- Design the chamber in which a centrifuge's rotor spins blood tubes at 3,500 rpm. It catches spills and is the first of two guards round the rotor.
- Heights are in mm from the bench, radii from the rotor's axis.
- Rotor: the tube sleeves swing out to radius 171 at most and hang no lower than height 81.
- Top: clamped between the housing's flat top, underside at 215.5, and four pillars 7.9 across at radius 189, on the diagonals, by M4 screws. A rubber flap of radius 181 seals against the wall just below.
- Centre: a motor 90 across comes up through the floor. A rubber boot closes the gap and needs a flat, round rim of radius 56 at height 78.
- Below: a power supply reaches height 61. No spill may get there.
- Tubes break; the chamber is wiped with 70% ethanol.
- A thrown tube holder carries about 120 J.
- Yearly need: 3,000.

Broken tubes, ethanol and a possible 120 J fragment call for a tough, seamless, easily wiped chamber. I draw it from 0.91 mm 304 and polish it. The blank is about 580 mm across, 1.6 times the bowl, so one draw is enough.

- The inside radius of 180 mm leaves 9 mm outside the sleeves' widest sweep.
- Wall and floor meet in a 40 mm radius. It draws easily and leaves no corner for a cloth to miss, and the swinging sleeves stay well clear of it.
- The floor lies at 70, and its centre rises 8 mm to a neck with a 112 mm hole. The ring-shaped trough holds over 0.4 litre before anything reaches the boot. There are no other holes in the floor.
- The flange runs out to radius 193.5. Its bend ends at 184.5, just inside the pillars' inner edge at 185, so they bear on flat metal.

The four screw holes are pierced after drawing. Containment is still to be tested together with the outer drum.

The model, in CadQuery:

```python
"""Bowl."""

from math import cos, radians, sin, tan
import cadquery as cq

CLEAR_M4 = 4.5
DRUM_T = 1.52
DRUM_Z1 = 217
BOWL_R, BOWL_T, BOWL_CORNER, BOWL_BEND, BOWL_RIM_R = 180, 0.91, 40, 4.5, 193.5
BOWL_Z0, BOWL_Z1, BOWL_HOLE_R, NECK_Z, NECK_RS = 70, DRUM_Z1 - DRUM_T, 56, 78, (77, 65)  # floor and its raised neck
PILLAR_R = 189


def polar(r, angle):
    return r * cos(radians(angle)), r * sin(radians(angle))


def circle_of(r, count, start=0):
    return [polar(r, start + k * 360 / count) for k in range(count)]


PILLARS = circle_of(PILLAR_R, 4, 45)


def rounded(points, radii, shift=0):
    """The ends of a line and of the arcs at its corners, shifted to their left."""
    points = [cq.Vector(*p) for p in points]
    ways = [(b - a).normalized() for a, b in zip(points, points[1:])]
    lefts = [cq.Vector(-way.y, way.x) * shift for way in ways]
    ends = [points[0] + lefts[0]]
    for k, r in enumerate(radii):
        reach = r * tan(ways[k].getAngle(ways[k + 1]) / 2)
        ends.append(points[k + 1] - ways[k] * reach + lefts[k])
        ends.append(points[k + 1] + ways[k + 1] * reach + lefts[k + 1])
    ends.append(points[-1] + lefts[-1])
    return [(p.x, p.y) for p in ends]


def follow(section, ends):
    """Draw on from the first of the ends to the last, with an arc at each corner."""
    for start, end in zip(ends[1:-1:2], ends[2:-1:2]):
        section = section.lineTo(*start).tangentArcPoint(end, relative=False)
    return section.lineTo(*ends[-1])


def wall(points, radii, thickness):
    """The section of an even wall on the left of a line with rounded corners."""
    one, other = rounded(points, radii), rounded(points, radii, thickness)
    section = follow(cq.Workplane("XZ").moveTo(*one[0]), one)
    return follow(section.lineTo(*other[-1]), other[::-1]).close()


BOWL_LINE = [(BOWL_RIM_R, BOWL_Z1), (BOWL_R, BOWL_Z1), (BOWL_R, BOWL_Z0), (NECK_RS[0], BOWL_Z0), (NECK_RS[1], NECK_Z), (BOWL_HOLE_R, NECK_Z)]
BOWL_RADII = (BOWL_BEND, BOWL_CORNER, BOWL_BEND, BOWL_BEND)

bowl = wall(BOWL_LINE, BOWL_RADII, BOWL_T).revolve(360, (0, 0, 0), (0, 1, 0))
holes = cq.Workplane("XY").pushPoints(PILLARS).circle(CLEAR_M4 / 2).extrude(DRUM_Z1)

result = bowl.cut(holes)
```
